- Job: joins the nut of an upright ball screw to the carriage of a board lift.
- Datum: the screw's axis, and the plane on which the nut's flange sits from below.
- Ball nut: body 28 mm in diameter; six M5 x 20 screws through a 10 mm flange, on a 38 mm circle at 0, 45, 135, 180, 225 and 315 degrees.
- Carriage: a flat face 62 mm behind the axis. Two M8 x 40 screws come through its 25 mm plate, 17 mm to each side of the axis and 15 mm above the flange plane.
- Load: 343 N steady, 1050 N at the motor's peak, along the screw.
- Room: bush housings 38 mm to one side; cables 48 mm in front.
- 200 a year; indoors.

At the peak, 1050 N acts 62 mm in front of the carriage, a moment of 65 N m. A block 56 mm wide and 30 mm high has a section modulus of 8400 mm³ there, so it sees about 8 MPa. Aluminium 6061 is ample, and at 200 a year it is milled from solid.

The height of 30 mm puts the M8 screws in the middle of the rear face. The moment pries over 15 mm to the edge, about 2.2 kN a screw, well within what a tightened M8 holds. Fifteen millimetres of each screw engage; the threads are 18 mm deep.

The nut's body passes through a 28 mm bore with a lead-in, which centres it. Its flange screws enter six M5 threads, 12 mm deep, from below.

The width leaves 14 mm of wall beside the bore and 10 mm to the bush housings. The front corners are rounded at 12 mm.

CAD program (CadQuery, mm):

```python
"""Nut block."""

import math
import cadquery as cq

BOTH = (-1, 1)
PITCH = {3: 0.5, 4: 0.7, 5: 0.8, 6: 1, 8: 1.25, 10: 1.5, 12: 1, 16: 2, 22: 1.5}  # M12 and M22 are fine threads
LEAD_IN = 0.5


def on_circle(d, *angles):
    return [(d / 2 * math.cos(math.radians(a)), d / 2 * math.sin(math.radians(a))) for a in angles]


EDGE_Y = 232
BAR_W = 25
BAR_V = 7.5
CARRIAGE_YS = (EDGE_Y - BAR_V - BAR_W / 2, EDGE_Y - BAR_V + BAR_W / 2)
BALL_Y = 150
BALL_NUT_D, BALL_NUT_SCREWS = 28, on_circle(38, 0, 45, 135, 180, 225, 315)  # SFU1605
NUT_BLOCK_W, NUT_BLOCK_ZS, NUT_BLOCK_SCREW_X = 56, (380, 410), 17


def drilled(face, points, d, depth):
    """Holes from points on a workplane that looks into the part."""
    return face.pushPoints(points).circle(d / 2).extrude(depth)


def tapped(face, points, d, depth):
    """Blind threads, with the tap drill two pitches deeper."""
    return drilled(face, points, d, depth).union(
        drilled(face, points, round(d - PITCH[d], 1), depth + 2 * PITCH[d])
    )


height, reach = NUT_BLOCK_ZS[1] - NUT_BLOCK_ZS[0], CARRIAGE_YS[0] - BALL_Y
bottom = cq.Workplane("XY")
rear = cq.Workplane("XZ", origin=(0, reach, height / 2))

bracket = (
    cq.Workplane("XY")
    .moveTo(0, (reach - NUT_BLOCK_W / 2) / 2)
    .rect(NUT_BLOCK_W, reach + NUT_BLOCK_W / 2)
    .moveTo(0, 0)
    .circle(BALL_NUT_D / 2)
    .extrude(height)
    .faces("<Z")
    .edges("%CIRCLE")
    .chamfer(LEAD_IN)
    .edges("|Z and <Y")
    .fillet(12)
    .cut(tapped(bottom, BALL_NUT_SCREWS, 5, 12))
    .cut(tapped(rear, [(s * NUT_BLOCK_SCREW_X, 0) for s in BOTH], 8, 18))
)

result = bracket
```
